- **Job:** lid over the electronics of a racing quadcopter. It ties four posts together and carries the antenna.
- **Datum:** plate centre, x right, y rear.
- **Posts:** 5 mm across, tapped M3 8 mm deep, at (±10, ±24). M3 x 8 button screws come from above and should enter 6 mm.
- **Propellers:** discs of 63.5 mm radius turn at the lid's height round (±65.5, ±65.8). The lid may not reach them, and the arms flex, so leave about 2 mm.
- **Antenna:** held near the rear by a cable tie up to 5 mm wide.
- **Load:** the machine may come to rest on its back, about 5 N.
- **Handling:** it comes off often, so its outer upper edges must not cut fingers or wires.
- **Cost:** 1,000 a year, cheap in material and with as little machine time as possible.

An 8 mm screw that enters 6 mm leaves 2 mm for the plate. Phenolic laminate of that thickness is cheap, and the load is small.

The propellers decide the corners. Each post axis is 69.5 mm from its motor, so the disc passes 6.0 mm away. Ears of 3.7 mm radius leave 2.3 mm of gap and still overlap the post by 1.2 mm all round.

Between the ears the sides draw in to 20.2 mm, and three windows take out more weight. The front and rear edges are hollowed, and two small horns stand at the front corners.

Two slots, 8 x 2.1 mm and 6 mm apart between centres, take the cable tie. The screw holes are 3.2 mm.

To save machine time everything is cut from one side. Only the upper edges of the outline and tie slots are broken, by 0.2 mm, so the sheet is never turned over.

CAD program (CadQuery, mm):

```python
"""Top plate."""

import math
import cadquery as cq

PLATE_T = 2
PLATE_EDGE = 0.2  # broken where fingers and wires pass
CLEAR_D = 3.2  # M3 clearance
CORNERS = [(1, 1), (-1, 1), (-1, -1), (1, -1)]  # rear right, rear left, front left, front right
POST_X, POST_Y = 10, 24  # the four posts; a 14 mm nano camera fits between the front pair
POSTS = [(a * POST_X, b * POST_Y) for a, b in CORNERS]
WINDOW_R = 1.1
TOP_EAR_R = 3.7
TOP_WAIST_X, TOP_WAIST_Y, TOP_WAIST_R = 10.1, 8.5, 30
TOP_FRONT_Y, TOP_FRONT_R = -24, 7
TOP_REAR_Y, TOP_REAR_R = 20.8, 5
HORN_Y, HORN_R = -27.9, 1
TIE_X, TIE_Y, TIE_L, TIE_W = 3, 13.2, 8, 2.1


def mirrored(arcs):
    return [(-x, y, r) for x, y, r in reversed(arcs)]


def both_sides(arcs):
    """The whole outline from its right half."""
    return arcs + mirrored([arc for arc in arcs if arc[0]])


def tangents(arcs):
    """The straight from each arc to the next, as (start, end)."""
    lines = []
    for (x0, y0, r0), (x1, y1, r1) in zip(arcs, arcs[1:] + arcs[:1]):
        heading = math.atan2(y1 - y0, x1 - x0) + math.asin((r0 - r1) / math.hypot(x1 - x0, y1 - y0))
        nx, ny = math.sin(heading), -math.cos(heading)
        lines.append(((x0 + r0 * nx, y0 + r0 * ny), (x1 + r1 * nx, y1 + r1 * ny)))
    return lines


def profile(arcs):
    (start, end), *others = tangents(arcs)
    sketch = cq.Workplane("XY").moveTo(*start).lineTo(*end)
    for line_start, line_end in others:
        sketch = sketch.tangentArcPoint(line_start, relative=False).lineTo(*line_end)
    return sketch.tangentArcPoint(start, relative=False).close()


TOP_OUTLINE = both_sides([
    (0, TOP_FRONT_Y - TOP_FRONT_R, -TOP_FRONT_R),
    (POST_X, HORN_Y, HORN_R),
    (POST_X, -POST_Y, TOP_EAR_R),
    (TOP_WAIST_X + TOP_WAIST_R, -TOP_WAIST_Y, -TOP_WAIST_R),
    (TOP_WAIST_X + TOP_WAIST_R, TOP_WAIST_Y, -TOP_WAIST_R),
    (POST_X, POST_Y, TOP_EAR_R),
    (0, TOP_REAR_Y + TOP_REAR_R, -TOP_REAR_R),
])
SIDE_WINDOW = [(6.4, -9.2, WINDOW_R), (6.4, 7, WINDOW_R), (4.1, 4.4, WINDOW_R), (6, -2.3, 3)]
FRONT_WINDOW = both_sides([(3.4, -18.5, WINDOW_R), (0, -8.2, WINDOW_R)])
TOP_WINDOWS = [SIDE_WINDOW, mirrored(SIDE_WINDOW), FRONT_WINDOW]
TIE_SLOTS = [(-TIE_X, TIE_Y), (TIE_X, TIE_Y)]

plate = (
    profile(TOP_OUTLINE)
    .extrude(PLATE_T)
    .pushPoints(TIE_SLOTS)  # for the antenna's cable tie
    .slot2D(TIE_L, TIE_W, 90)
    .cutBlind(PLATE_T)
    .faces(">Z")
    .edges()
    .chamfer(PLATE_EDGE)
)
for window in TOP_WINDOWS:
    plate = plate.cut(profile(window).extrude(PLATE_T))
plate = plate.pushPoints(POSTS).circle(CLEAR_D / 2).cutBlind(PLATE_T)

result = plate
```
